The front ball caster of an indoor robot must rise on ramps. This arm carries it, between two walls 192 mm apart. Datum: the pivot axis, with the arm at rest.

- Pivot: an 8 mm shoulder screw in each wall, in flanged bushes pressed into 11 mm seats.
- The ball unit (60 mm across, M16 stud 26 mm long, nut 19.6 mm high) hangs on the middle, 128 mm ahead. Its seat is 9.5 mm above the axis.
- A spring around the nut presses down with 54 to 93 N.
- Travel is 0 to 11 degrees upward, stopped by an 8 mm pin in each wall, 56 mm ahead and 4.5 mm up.
- Worst load: 300 N up at the ball, on the upper stop.
- Room: a floor 20.5 mm below the axis. Ahead, stay behind a line from 44 mm off the middle and 150 mm ahead to 98 mm off and 116 mm ahead.
- 500 a year, for dry rooms.

One blank of 3 mm S235, laser cut and bent, makes a fork: a plate over the ball and two legs along the walls. At 500 a year that needs no die.

The plate decides the thickness. With 300 N in the middle of 185 mm it sees about 14 N m. Flat, with the stud's hole in it, it would reach some 200 MPa, too near the yield of 235. A 20 mm lip bent up behind the ball unit brings that to roughly 45 MPa. The ball hangs 31 mm ahead of the middle of the side folds, so the plate's flat ends, 26 mm wide, are twisted too: 4.7 N m on each gives some 64 MPa of shear, where S235 yields at about 135.

The legs are 26.5 mm high. Each has a bush seat, reamed in line with the other after bending, and an upright slot for its stop pin. At the slot, 72 mm behind the ball, a leg bends with 10.8 N m on about 208 mm³, or 52 MPa. The slot is 9.5 mm wide, so the pin touches only its ends.

The legs' outer faces are 188 mm apart, which leaves 2 mm on each side for the bush flanges and play.

CAD program (CadQuery, mm):

```python
"""Caster arm, at rest. Ahead is -y and up is +z; the pivot axis lies at y = -46, z = 47.5."""

import math
import cadquery as cq

CASTER_Y = 174
CASTER_Z = (17, 57)
CASTER_STUD = (16, 26)
FORK_T, FORK_LIP, FORK_FLANGE, FORK_NOSE = 3, 20, 26, ((38, -182), (14, -194))
FORK_TOP = CASTER_Z[1] + FORK_T
ARM_LIP = -124
PIVOT, STOP = (-46, 47.5), (-102, 52)  # y, z in a fork
ARM_X = 94
ARM_Z = (33, 59.5)
PIN_D = 8
BUSH_D = 11
ARM_RANGE = (0, 11)


def flange(workplane, corner, up, t, length, span):
    """A bent strip toward up (1 or -1). The corner lies on the outer corner line of the bend."""
    x, z = corner
    root = x - 2 * t
    return (
        workplane.moveTo(root - t / 2, z)
        .lineTo(root, z)
        .tangentArcPoint((x, z + up * 2 * t), relative=False)
        .lineTo(x, z + up * length)
        .lineTo(x - t, z + up * length)
        .lineTo(x - t, z + up * 2 * t)
        .tangentArcPoint((root, z + up * t), relative=False)
        .lineTo(root - t / 2, z + up * t)
        .close()
        .extrude(span)
    )


def caster_fork(half, lip):
    """A plate over the ball, stiffened by an upright lip behind it, with two legs that reach back along the two walls."""
    t, (low, high), top, lead_in = FORK_T, ARM_Z, FORK_TOP, 4
    back, tail, waist = lip - 2 * t, PIVOT[0] + 12, top - 2 * t - 0.5
    front = back - FORK_FLANGE

    outline = [(half - 2 * t, back), (half - 2 * t, front), *FORK_NOSE]
    outline += [(-x, y) for x, y in reversed(outline)]
    plate = (
        cq.Workplane("XY", origin=(0, 0, CASTER_Z[1]))
        .polyline(outline)
        .close()
        .extrude(t)
    )

    lip_half = half - 5.5 * t
    rear = flange(
        cq.Workplane("YZ", origin=(-lip_half, 0, 0)),
        (lip, CASTER_Z[1]), 1, t, FORK_LIP, 2 * lip_half,
    )

    side = flange(
        cq.Workplane("XZ", origin=(0, back, 0)),
        (half, top), -1, t, top - low, FORK_FLANGE,
    )
    leg = (
        cq.Workplane("YZ", origin=(half - t, 0, 0))
        .polyline([
            (back, low), (tail - lead_in, low), (tail, low + lead_in), (tail, high - lead_in),
            (tail - lead_in, high), (lip, high), (lip, waist), (back, waist),
        ])
        .close()
        .extrude(t)
    )
    side = side.union(leg)

    stud = (
        cq.Workplane("XY", origin=(0, -CASTER_Y, CASTER_Z[1] - 1))
        .circle((CASTER_STUD[0] + 0.5) / 2)
        .extrude(t + 2)
    )
    return plate.union(rear).union(side).union(side.mirror("YZ")).cut(stud)


def stop_at(degrees):
    """The stop pin's y and z with the arm turned about the pivot."""
    a = math.radians(degrees)
    y, z = STOP[0] - PIVOT[0], STOP[1] - PIVOT[1]
    return (
        PIVOT[0] + y * math.cos(a) - z * math.sin(a),
        PIVOT[1] + y * math.sin(a) + z * math.cos(a),
    )


high, low = (stop_at(a) for a in ARM_RANGE)

bushes = cq.Workplane("YZ").center(*PIVOT).circle(BUSH_D / 2).extrude(ARM_X + 1, both=True)
slots = (
    cq.Workplane("YZ")
    .center((low[0] + high[0]) / 2, (low[1] + high[1]) / 2)
    .slot2D(high[1] - low[1] + PIN_D + 0.1, PIN_D + 1.5, 90)
    .extrude(ARM_X + 1, both=True)
)

result = caster_fork(ARM_X, ARM_LIP).cut(bushes).cut(slots)
```
